An outdoor telecom cabinet stands on a 900 mm wide, 100 mm high plinth on a concrete slab, in rain and dust; its rear member, 500 a year, carries up to half of the loaded cabinet's 920 kg, or 4.5 kN, under a 40 mm wide rail that lies 1.5 mm in front of the plinth's rear face. Channels of the same height run forward from both ends, their outer faces 900 mm apart and their flanges beginning 55 mm in front of the rear face. Cables laid across the slab come in through this member, and a hand must reach the nuts of two M50 glands, 60 mm across flats and 150 mm above the slab, whose axes lie 110 mm in front of the rear face and 297 mm either side of the middle; cover plates of 200 × 82 mm, with 5.5 mm holes 180 mm apart, shut the ways in.

Cables and a hand have to pass a member that also carries 4.5 kN. It is a channel of 2.5 mm galvanised sheet, laser cut, folded, and coated after welding.

- **Flanges:** 55 mm deep, they meet those of the side channels and still end 20 mm clear of the gland nuts' corners.
- **Openings:** two of 160 × 66 mm, with 12 mm corner radii, each in line with a gland. The covers lap them by 8 mm above and below and by 20 mm at the ends.
- **Strength:** across the openings and screw holes, (900 − 2 × 160 − 4 × 5) × 2.5 = 1400 mm² of web remain. 4.5 kN straight down on that is 3.2 MPa. The rail's middle lies 20 mm in front of the web and so bends it as well, which is to be load-tested.
- **Cover screws:** M5 threads are tapped straight into the web. 2.5 mm gives three turns, enough for a light cover, and no loose nut has to be held from behind.

The part in build123d (millimetres):

```python
"""Plinth back. Cables laid on the ground come in here, and a hand reaches the glands and their nuts"""

import math
from build123d import *

WIDTH = 900
PLINTH_H, PLINTH_T, PLINTH_FLANGE = 100, 2.5, 55
HAND_HOLE = (160, 66)
HAND_HOLE_R = 12
PLINTH_COVER_SCREWS = 180
GLAND_X = 297


def at_y(y):
    """Sketch in x and z; extrudes toward -y."""
    return Plane.XZ.offset(-y)


def bent_line(points, radii):
    """A line through the points, each corner bent to its radius."""
    points = [Vector(p) for p in points]
    with BuildLine() as line:
        start = points[0]
        for a, b, c, r in zip(points, points[1:], points[2:], radii):
            into, out = (b - a).normalized(), (c - b).normalized()
            half = math.radians(into.get_angle(out)) / 2
            first, last = b - into * r * math.tan(half), b + out * r * math.tan(half)
            if (first - start).length > 1e-6:
                Line(start, first)
            ThreePointArc(first, b + (out - into).normalized() * r * (1 / math.cos(half) - 1), last)
            start = last
        Line(start, points[-1])
    return line.wire()


def folded(points, t, r=None):
    """Section of folded sheet: the points run along one face, with the metal on their left."""
    points = [Vector(p) for p in points]
    ways = [(b - a).normalized() for a, b in zip(points, points[1:])]
    lefts = [Vector(-w.Y, w.X) for w in ways]
    other = [p + (a + b) * (t / (1 + a.dot(b))) for p, a, b in zip(points, lefts[:1] + lefts, lefts + lefts[-1:])]
    outside = [a.cross(b).Z > 0 for a, b in zip(ways, ways[1:])]
    with BuildSketch() as section:
        with BuildLine():
            add(bent_line(points, [(r or t) + t * o for o in outside]))
            add(bent_line(other, [(r or t) + t * (not o) for o in outside]))
            Line(points[0], other[0])
            Line(points[-1], other[-1])
        make_face()
    return section.sketch


def plinth_section():
    return folded([(PLINTH_FLANGE, PLINTH_H), (0, PLINTH_H), (0, 0), (PLINTH_FLANGE, 0)], PLINTH_T)


def make_plinth_end():
    with BuildPart() as channel:
        extrude(Plane.YZ * plinth_section(), WIDTH / 2, both=True)
    return channel.part


def hand_holes(spacing):
    """Two openings in a channel's web, each between the M5 holes for its cover."""
    with BuildSketch() as holes:
        with Locations((0, PLINTH_H / 2)), GridLocations(spacing, 0, 2, 1):
            RectangleRounded(*HAND_HOLE, HAND_HOLE_R)
            with GridLocations(PLINTH_COVER_SCREWS, 0, 2, 1):
                Circle(5 / 2)
    return holes.sketch


with BuildPart() as channel:
    add(make_plinth_end())
    extrude(at_y(PLINTH_T) * hand_holes(2 * GLAND_X), PLINTH_T, mode=Mode.SUBTRACT)

result = channel.part
```
